- Compound gear, third of four stages in a small steering servo. Yearly need 200,000.
- It turns freely on a fixed, hardened 1.5 mm pin. Heights Z are from the servo's bottom; mm.
- Input: 10-tooth pinion, module 0.4, 20°, shift +0.4, centres 9.2, Z 29.2 to 33.5. Reduction 35:10.
- Output: 31-tooth acetal wheel, module 0.5, shift +0.12, centres 11, Z 25.3 to 30.3. Reduction 31:12.
- That wheel's shaft, 6.7 across, continues up past this gear.
- Another gear on the same pin ends at Z 25.25.
- The housing holds the pin's upper end in a boss 4 across. The boss may come down as far as this gear allows, and the more pin it holds the better.
- Stall torque 0.14 N m, reversing; 133 rpm running. Greased.

The small set of teeth passes 0.14 N m at 3 mm radius, about 47 N before the mesh's losses, so strength decides. Glass-filled nylon carries the estimated 36 MPa at the root with over half in hand.

The 12-tooth pinion has module 0.5 and a +0.42 shift, which avoids undercut. It is 5.3 mm long, to cover the whole face of its partner. The 35-tooth wheel is 2.8 mm wide and 14.9 mm across, which clears the neighbouring shaft by 0.2 mm.

The wheel is hollowed from above to a 1.5 mm web with 1.2 mm of rim under the teeth. The hub stays 1 mm below the wheel's top, so the housing's boss can reach in and hold more of the pin.

The 1.53 mm bore is 7.1 mm long, which keeps the gear upright, and has a lead-in below for the pin. Both sets of teeth and the bore come from one mould half, so they stay concentric. The gates sit on the sunk web, where their stubs touch nothing.

The model, in FreeCAD:

```python
"""Third gear."""

import FreeCAD as App
import Part
from FreeCAD import Vector
from math import acos, cos, pi, radians, sin, tan

DRAFT = 1
WALL = 1.2
LEAD_IN = 0.3
STAGE_3 = (0.4, 10, 35, 0.4, 0.14, 0.1)
STAGE_4 = (0.5, 12, 31, 0.42, 0.12, 0.07)
PRESSURE_ANGLE, PINION_DEPTH, WHEEL_DEPTH = 20, 2.25, 2.35  # tooth depths in modules; the wheels have full round roots
FACE_1, FACE_2, FACE_3, FACE_4 = 1, 1.5, 2.8, 5
WHEEL_GAP = 0.3
RUN_PLAY = 0.03
WHEEL_1_Z = 22.2
WHEEL_2_Z = WHEEL_1_Z + FACE_1 + WHEEL_GAP
WHEEL_4_Z = WHEEL_2_Z + FACE_2 + WHEEL_GAP
WHEEL_3_Z = WHEEL_4_Z + FACE_4 + WHEEL_GAP
WEB = 1.5  # of the cored wheels
HUB_3_TOP = WHEEL_3_Z + WEB + 0.3  # sunk in its wheel, so that the cover's boss takes more of the pin
PIN_D = 1.5
PIN_BOSS_D = 4
PIN_BORE = PIN_D + RUN_PLAY


def polar(radius, angle, z):
    return Vector(radius * cos(angle), radius * sin(angle), z)


def cone(r0, r1, z0, z1):
    """An upright cone about the Z axis, from radius r0 at z0 to r1 at z1."""
    return Part.makeCone(r0, r1, z1 - z0, Vector(0, 0, z0))


def tip_radius(module, count, shift):
    return module * (count / 2 + 1 + shift)


def teeth(z, module, count, shift, depth, thinning=0):
    """An involute gear with round roots; one tooth is centred on +X."""
    alpha = radians(PRESSURE_ANGLE)
    base, tip = module * count / 2 * cos(alpha), tip_radius(module, count, shift)
    root, form = tip - depth * module, tip - 2.05 * module
    start = max(base, form)

    def half_angle(r):
        roll = acos(min(base / r, 1))
        return (pi / 2 + 2 * shift * tan(alpha) - thinning) / count + tan(alpha) - alpha - tan(roll) + roll

    def flank(middle, side):
        curve = Part.BSplineCurve()
        curve.interpolate([polar(r, middle + side * half_angle(r), z) for r in radii])
        return curve.toShape()

    def foot_line(angle):
        return Part.LineSegment(polar(form, angle, z), polar(start, angle, z)).toShape()

    radii = [start + (tip - start) * (k / 4) ** 1.5 for k in range(5)]
    foot, land, pitch = half_angle(start), half_angle(tip), 2 * pi / count
    edges = []
    for middle in (k * pitch for k in range(count)):
        if form < start:
            edges.append(foot_line(middle - foot))
        edges.append(flank(middle, -1))
        edges.append(Part.Arc(polar(tip, middle - land, z), polar(tip, middle, z), polar(tip, middle + land, z)).toShape())
        edges.append(flank(middle, 1))
        if form < start:
            edges.append(foot_line(middle + foot))
        edges.append(Part.Arc(polar(form, middle + foot, z), polar(root, middle + pitch / 2, z), polar(form, middle + pitch - foot, z)).toShape())
    return Part.Face(Part.Wire(edges))


def pinion_teeth(z, stage):
    module, count, _, shift, _, _ = stage
    return teeth(z, module, count, shift, PINION_DEPTH)


def wheel_teeth(z, stage):
    """The backlash comes off the wheel."""
    module, _, count, _, shift, backlash = stage
    return teeth(z, module, count, shift, WHEEL_DEPTH, backlash)


def wheel_tip(stage):
    return tip_radius(stage[0], stage[2], stage[4])


def pin_bore(z0, z1):
    """With a lead-in below, where the standing pin enters."""
    r = PIN_BORE / 2
    bore = Part.makeCylinder(r, z1 - z0, Vector(0, 0, z0))
    return bore.fuse(cone(r + LEAD_IN, r, z0, z0 + LEAD_IN)).removeSplitter()


top, floor = WHEEL_3_Z + FACE_3, WHEEL_3_Z + WEB
rim = wheel_tip(STAGE_3) - WHEEL_DEPTH * STAGE_3[0] - WALL

pinion = pinion_teeth(WHEEL_4_Z, STAGE_4).extrude(Vector(0, 0, WHEEL_3_Z - WHEEL_4_Z))
pinion.rotate(Vector(0, 0, 0), Vector(0, 0, 1), 180 / STAGE_4[1])
wheel = wheel_teeth(WHEEL_3_Z, STAGE_3).extrude(Vector(0, 0, FACE_3))
recess = cone(rim - 0.3, rim, floor, floor + 0.3).fuse(cone(rim, rim + 0.02, floor + 0.3, top))
hub_r = PIN_BOSS_D / 2
hub = cone(hub_r, hub_r - (HUB_3_TOP - floor) * tan(radians(DRAFT)), floor, HUB_3_TOP)

gear = pinion.fuse(wheel.cut(recess)).fuse(hub).removeSplitter()
gear = gear.cut(pin_bore(WHEEL_4_Z, HUB_3_TOP)).removeSplitter()

result = gear
Part.show(result)
```
